- Neck, heel and head of a classical guitar; 5,000 a year.
- Datum: body joint, at the body's top face. A fingerboard 5.5 thick lies on the neck, 62 wide here and 52 at 325 mm, where a 5 mm nut follows.
- The heel may reach 94 down. The body's mortise is 16.5 deep, 22 wide at its mouth, flaring 14° a side inward and narrowing 3.5° a side downward, 0.03 tight per flank.
- Strings pull 400 N, 6.8 above the neck at the nut, and must press on the nut.
- Each side of the head takes a tuner plate, 116 x 17, with three 10 mm rollers at 35 pitch reaching 29 in. Strings wind 16.5 in. Screws (2.2 mm) sit at -49, -14, 21 and 56 from the middle roller. Tabs, 7.1 x 2.6, stand 0.5 behind the plate, 8.5 tipward of each roller and 5.15 either side.
- With fingerboard and 1 mm frets: at most 28 thick to the 7th fret.

Mahogany, carved on a CNC router from a billet that yields two nested necks, carries the pull without a metal rod. The shaft is a half oval, about 17 deep near the nut and 18.5 toward the heel, so hand thickness stays at about 23 to 25 with frets.

The dovetail is 16 long, 0.5 short of the mortise's end, so its flanks seat first. It narrows downward and wedges as it is clamped home.

The head tilts 14° to press the strings on the nut. It is 20 thick, wider than the 17 mm plates, and 72.6 across at the middle rollers. That leaves about 8 mm of wood between opposite bores at the narrowest pair. Bores are 10.3 x 30. Two slots, 16 wide, open the head where the strings wind, and 30° ramps lead the strings in. Shallow hollows, 9 x 4 x 1, clear the tabs so that the plates lie flat.

The grain runs straight through the tilt, so the head is vulnerable to a fall.

The model, in CadQuery:

```python
"""Neck."""

import cadquery as cq
from math import atan, cos, degrees, dist, radians, sin, tan

DEPTH = 100
BINDING_H = 6
SCALE = 650
NUT_Y, NUT_W, JOINT_W = SCALE / 2, 52, 62
NUT_T = 5
HEEL_H = DEPTH - BINDING_H
DOVETAIL_W, DOVETAIL_L, DOVETAIL_ANGLE, DOVETAIL_TAPER = 22, 16, 14, 3.5  # narrows toward the back, and so draws the heel home
HEAD_Y, HEAD_ANGLE, HEAD_T = NUT_Y + NUT_T, 14, 20
HEAD_HALF, HEAD_TAPER, HEAD_ROUND = 36.3, 3.2, 1.5  # half width at the middle roller
FLARE_FROM, CHEEK_FROM, CHEEK_TO, HEAD_L = 6, 23, 160, 193
CREST = [(38.5, 174, 2), (28.5, 183.5, 12), (20.5, 185, 12), (9.5, HEAD_L, 12), (0, 191, 14)]  # x, distance from the nut, corner radius
SLOT_W, SLOT_IN, SLOT_FROM, SLOT_TO = 16, 16.5, 36, 147
RAMP_FROM, RAMP_ANGLE = 19, 30
CARVE = [(13, -2, -98, 17, -98), (18, -2, -77, 21, -77), (24, -2, -55, 26, -54), (29.5, -1, -28, 30, -40), (32, 10, -4, 38, -28.5),
         (31.3, 39, 0, 50, -21.5), (30.5, 65, 0, 66, -19), (30, 95, 0, 95, -18.5), (29.2, 145, 0, 145, -18), (28.4, 195, 0, 195, -17.5),
         (27.6, 245, 0, 245, -17), (27.1, 285, 0, 285, -16.6), (26.8, 312, 0, 311, -16.7), (27.7, 331, 0, 328, -18), (33, 346, -4, 341, -24),
         (41, 360, -8, 353, -34), (52, 374, -11, 365, -48)]
OVALS = 60
ROLLER_S = 93
ROLLER_PITCH = 35
STATIONS = (-ROLLER_PITCH, 0, ROLLER_PITCH)
BORE_D, BORE_L = 10.3, 30
PLATE_X = 3.5
SCREW_X = [PLATE_X + ROLLER_PITCH * k for k in (-1.5, -0.5, 0.5, 1.5)]
PILOT_D = 1.6
PILOT_L = 7.2
HOLLOW_L, HOLLOW_W, HOLLOW_H = 9, 4, 1  # room for the peened tabs
MODULE = 0.6
TEETH = 16
SHIFT = 0.3
WORM_PD = 7
HELIX = degrees(atan(MODULE / WORM_PD))
WHEEL_PD = TEETH * MODULE / cos(radians(HELIX))
CENTRES = (WHEEL_PD + WORM_PD) / 2 + SHIFT * MODULE
WORM_L = 8
END_PLAY = 0.15
POST_T = 2
POST_Y = WORM_L / 2 + END_PLAY + POST_T / 2
HEAD = cq.Location((0, HEAD_Y, 0), (1, 0, 0), -HEAD_ANGLE)


def rounded(corners):
    """A sketch from corners: x, y and radius."""
    outline = cq.Wire.makePolygon([cq.Vector(x, y, 0) for x, y, _ in corners], close=True)
    sketch = cq.Sketch().face(outline)
    for x, y, radius in corners:
        if radius:
            sketch = sketch.vertices(cq.selectors.NearestToPointSelector((x, y, 0))).fillet(radius).reset()
    return sketch


def dovetail_half(y, z=0):
    return DOVETAIL_W / 2 - y * tan(radians(DOVETAIL_ANGLE)) + z * tan(radians(DOVETAIL_TAPER))


def dovetail(length, height):
    """Runs down from the neck's face."""
    sections = []
    for z in (0, -height):
        half = [(dovetail_half(y, z), y) for y in (0, -length)]
        points = [(-x, y) for x, y in half] + half[::-1]
        sections.append(cq.Wire.makePolygon([cq.Vector(x, y, z) for x, y in points], close=True))
    return cq.Solid.makeLoft(sections, True)


def head_half(s):
    return HEAD_HALF + (s - ROLLER_S) * tan(radians(HEAD_TAPER))


def cheek(side):
    """Frame of a tuner set on the neck: x toward the head's tip, z out of the head's side."""
    middle = cq.Location((side * HEAD_HALF, ROLLER_S, -HEAD_T / 2), (0, 0, 1), -side * HEAD_TAPER)
    return HEAD * middle * cq.Location(cq.Plane((0, 0, 0), (0, 1, 0), (side, 0, 0)))


def slot_frame(side):
    """Frame on the head's face, with y along the middle of a string slot."""
    return cq.Location((side * (head_half(0) - SLOT_IN), 0, 0), (0, 0, 1), -side * HEAD_TAPER)


def string_slot(side):
    return (
        cq.Workplane(cq.Plane(slot_frame(side)))
        .center(0, (SLOT_FROM + SLOT_TO) / 2)
        .slot2D(SLOT_TO - SLOT_FROM, SLOT_W, 90)
        .extrude(-HEAD_T)
    )


def head_outline():
    half = [(NUT_W / 2, 0, 0), (NUT_W / 2, FLARE_FROM, 16), (head_half(CHEEK_FROM), CHEEK_FROM, 30), (head_half(CHEEK_TO), CHEEK_TO, 100), *CREST]
    return rounded(half + [(-x, s, radius) for x, s, radius in half[-2::-1]])


def carving():
    """The back of heel and shaft: a skin over evenly spaced ovals, whose centres and backs lie on two fair rails."""
    along = [0.0]
    for a, b in zip(CARVE, CARVE[1:]):
        along.append(along[-1] + dist(a[3:], b[3:]))
    rails = [cq.Edge.makeSpline([cq.Vector(*point) for point in points], parameters=along)
             for points in ([row[:3] for row in CARVE], [(0, *row[3:]) for row in CARVE])]
    ovals = []
    for k in range(OVALS + 1):
        side, back = (rail.positionAt(along[-1] * k / OVALS, mode="parameter") for rail in rails)
        half_width, centre = side.x, cq.Vector(0, side.y, side.z)
        ovals.append([centre + cq.Vector(half_width * sin(radians(max(-90, min(a, 90)))), 0, 0) + (back - centre) * cos(radians(a))
                      for a in range(-110, 111, 10)])
    return cq.Face.makeSplineApprox(ovals, tol=0.02, minDeg=3, maxDeg=3)


def head_board():
    head = cq.Workplane("XY").placeSketch(head_outline()).extrude(-HEAD_T)
    for side in (-1, 1):
        head = head.cut(string_slot(side))
    return head.faces(">Z").edges().filter(lambda edge: edge.Center().y > 1).fillet(HEAD_ROUND)


def post_places():
    return [(x + CENTRES, y) for x in STATIONS for y in (-POST_Y, POST_Y)]


def head_holes():
    return [(BORE_D, BORE_L, [(x, 0) for x in STATIONS]), (PILOT_D, PILOT_L, [(x, 0) for x in SCREW_X])]


half = [(JOINT_W / 2, 0), (NUT_W / 2, NUT_Y), (NUT_W / 2, HEAD_Y)]
neck = (
    cq.Workplane("XY")
    .polyline(half + [(-x, y) for x, y in half[::-1]])
    .close()
    .extrude(-HEEL_H)
    .union(cq.Workplane(obj=head_board().val().moved(HEAD)))
)
# keep the piece that carries the head
neck = neck.split(carving()).solids().filter(lambda piece: piece.BoundingBox().ymax > HEAD_Y + HEAD_L / 2)
neck = neck.union(cq.Workplane(obj=dovetail(DOVETAIL_L, HEEL_H)))

for side in (-1, 1):
    ramp = HEAD * slot_frame(side) * cq.Location((0, RAMP_FROM, 0), (1, 0, 0), 90 - RAMP_ANGLE)
    neck = neck.cut(
        cq.Workplane(cq.Plane(ramp))
        .center(0, 3 * SLOT_W / 2)
        .slot2D(3 * SLOT_W, SLOT_W, 90)
        .extrude(-2 * SLOT_W)
    )
    tuner = cq.Plane(cheek(side))
    for diameter, depth, places in head_holes():
        neck = neck.cut(cq.Workplane(tuner).pushPoints(places).circle(diameter / 2).extrude(-depth))
    neck = neck.cut(cq.Workplane(tuner).pushPoints(post_places()).slot2D(HOLLOW_L, HOLLOW_W).extrude(-HOLLOW_H))

result = neck
```
